In a robot face, a servo at the back of the head lifts the middle of the upper lip through this link. Taking the crank's pin as datum, the lever's pin is parallel to it and 108 mm ahead. Both are shoulder screws of Ø2.97 with 2 mm between the seat and a Ø5 head, and both seats lie in one plane. The servo stalls at 0.45 N m on a 10 mm crank, and the crank swings up to 18° from square to the link, so the link must push or pull 47 N. It works dry, indoors, and lost motion shows on the lip, which moves only 5 mm. A year's production takes 100.

Pushing is the harder case, because a strut 108 mm long buckles before it yields. I make it a flat strip of aluminium 5052-H32, 4 mm wide and 1.5 mm thick. Taken as pinned at both ends, it buckles sideways at π² × 70,000 × 1.125 / 108² = 67 N, above the 47 N at stall. In 1 mm sheet the same strip would buckle at 20 N.

The thickness also suits the 2 mm shoulders, and leaves 0.5 mm of side play in all. The strip widens to Ø6.4 eyes, with 2 mm fillets where they meet it. Laser cutting gives the outline without tooling. The holes are then reamed to 3.0 mm, which leaves 0.03 mm on each pin, little against 5 mm of lip travel.

CAD program (build123d, mm):

```python
"""Middle lip link."""

import math
from collections import namedtuple
from build123d import *

BACK = (0, 1, 0)
Servo = namedtuple("Servo", "ends width bottom top tabs tab_t holes hole_d horn_face relief")
MICRO_SERVO = Servo((-6, 17), 12, -17, 5, (-10.5, 21.5), 2, [(-8.5, 0), (19.5, 0)], 2.3, 13, (1.2, 3.6, 2.4, 2.5))  # micro size, holes 28 apart
SIDESTEP = 4.5  # how far aside a micro servo stands as it enters a window in its frame, where it has one; the link doesn't depend on it
SHORT_HORN = 10
PIN_HOLE = 3
LINK_T = 1.5
LINK_EYE = 6.4
LINK_W = 4
LIP_AXIS = (-66, -44)
LIP_ARM = 13


def facing(at, way, along=None):
    """The place at a point, with its own z along `way`."""
    return Plane(origin=Vector(at), x_dir=along, z_dir=Vector(way)).location


def swung(centre, radius, elevation):
    """The point (y, z) at a radius from a centre, so many degrees above the front."""
    return centre[0] - radius * math.cos(math.radians(elevation)), centre[1] + radius * math.sin(math.radians(elevation))


def crank_pin(shaft, radius, pin, length, hand):
    """Where a crank on that shaft meets a link of that length from the pin."""
    span, toward = math.dist(shaft, pin), math.atan2(pin[1] - shaft[1], shaft[0] - pin[0])
    return swung(shaft, radius, math.degrees(toward + hand * math.acos((radius ** 2 + span ** 2 - length ** 2) / (2 * radius * span))))


def boss(places, diameter, z, mode=Mode.ADD):
    """A cylinder along each place's own z."""
    with Locations(*(p * Pos(0, 0, sum(z) / 2) for p in places)):
        Cylinder(diameter / 2, abs(z[1] - z[0]), mode=mode)


def bore(places, diameter, z):
    boss(places, diameter, z, Mode.SUBTRACT)


def sidestep(place, way):
    """How far along its own y a servo stands aside as it enters."""
    return math.copysign(SIDESTEP, place.y_axis.direction.dot(Vector(way)))


class FourBar(namedtuple("FourBar", "kind horn shaft case face outward pin length hand entry", defaults=[None])):
    """A servo, its horn's radius, its shaft (y, z), the way its case points, x of the horn's face and whether it faces outward, the lever's pin (y, z), the link's length,
    the side of the crank, and the side on which the servo enters its window."""

    def way(self, side):
        return Vector(side * self.outward, 0, 0)

    def servo(self, side):
        return facing((side * (self.face - self.outward * self.kind.horn_face), *self.shaft), self.way(side), self.case)

    def crank(self):
        return crank_pin(self.shaft, self.horn, self.pin, self.length, self.hand)

    def aside(self, side):
        return sidestep(self.servo(side), self.entry)


MIDDLE_LIP_BAR = FourBar(MICRO_SERVO, SHORT_HORN, (42, -42), BACK, -0.25, -1, swung(LIP_AXIS, LIP_ARM, 90), 108, 1)
length = MIDDLE_LIP_BAR.length

with BuildPart() as link:
    with BuildSketch() as outline:
        with Locations((length / 2, 0)):
            Rectangle(length, LINK_W)
        with Locations((0, 0), (length, 0)):
            Circle(LINK_EYE / 2)
        fillet([v for v in outline.vertices() if abs(abs(v.Y) - LINK_W / 2) < 0.01], 2)
    extrude(amount=LINK_T)
    bore([Pos(0, 0), Pos(length, 0)], PIN_HOLE, (0, LINK_T))

result = link.part
```
